A small locking magnet stays energised at 220 V for years and draws 3 W. Design the carrier for its winding: 28,000 turns of 0.05 mm enamelled wire, about 0.062 mm over the enamel. It sits in a steel strap whose legs are 28 mm apart inside and whose back is 15 mm from the axis; its bends have an inside radius of 4 mm. A fixed core of 14.05 mm is bonded into one end, and a plunger of 13.95 mm slides 3 mm in the other, so the bore must be true. 2,000 are wanted yearly, in flame-retardant material.

The winding needs about 28,000 x 0.062² = 108 mm² of window. A tube of 16.4 mm, wound to 27.6 mm over a length of 22.4, gives 125.

PBT-GF30 V0 stands the constant warmth, insulates and is flame-retardant. It is moulded in two jaws that part along the axis, with a slide for the bore. A moulded bore would taper, so it is left with stock and reamed to 14.1 mm for core and plunger. The wall is then 1.15 mm, thin enough to keep the wire close to the iron.

The cheeks are 28 mm across, 1 mm clear of the strap's back. They thin from 1.2 mm at the root to 1.0 at the rim as draft, and have 0.4 mm root radii. Short hubs of 1.5 mm hold them off the steel, so that their rims clear the strap's bends by about 0.2 mm. The whole is 27.8 mm long, 0.2 less than the gap.

CAD program (OpenSCAD, mm):

```openscad
// Lock bobbin. It stands as in its strap: z runs along the axis from the outside of one leg,
// and LOCK_L is the strap's length over both legs.

$fn = 96;

END_PLAY = 0.2;
LOCK_L = 36;
MAGNET_T = 4;
BOBBIN_BORE = 14.1;
BOBBIN_D = 16.4;
BOBBIN_FLANGE = [28, 1.2];
BOBBIN_HUB = 1.5;
BOBBIN_ROOT = 0.4;
BOBBIN_START = MAGNET_T + END_PLAY / 2;
WINDING_START = BOBBIN_START + BOBBIN_HUB + BOBBIN_FLANGE[1];

// The outline (radius, z) of a round piece, with its inner corners rounded.
module half_section(corners, root) {
    offset(r = -root) offset(delta = root) polygon(corners);
}

module bobbin(length) {
    bore = BOBBIN_BORE / 2;
    tube = BOBBIN_D / 2;
    rim = BOBBIN_FLANGE[0] / 2;
    cheek = BOBBIN_START + BOBBIN_HUB;
    end = [
        [bore, BOBBIN_START],
        [tube, BOBBIN_START],
        [tube, cheek],
        [rim, cheek + 0.1],
        [rim, WINDING_START - 0.1],
        [tube, WINDING_START]
    ];
    other_end = [for (i = [len(end) - 1 : -1 : 0]) [end[i][0], length - end[i][1]]];

    rotate_extrude()
        half_section(concat(end, other_end), BOBBIN_ROOT);
}

bobbin(LOCK_L);
```
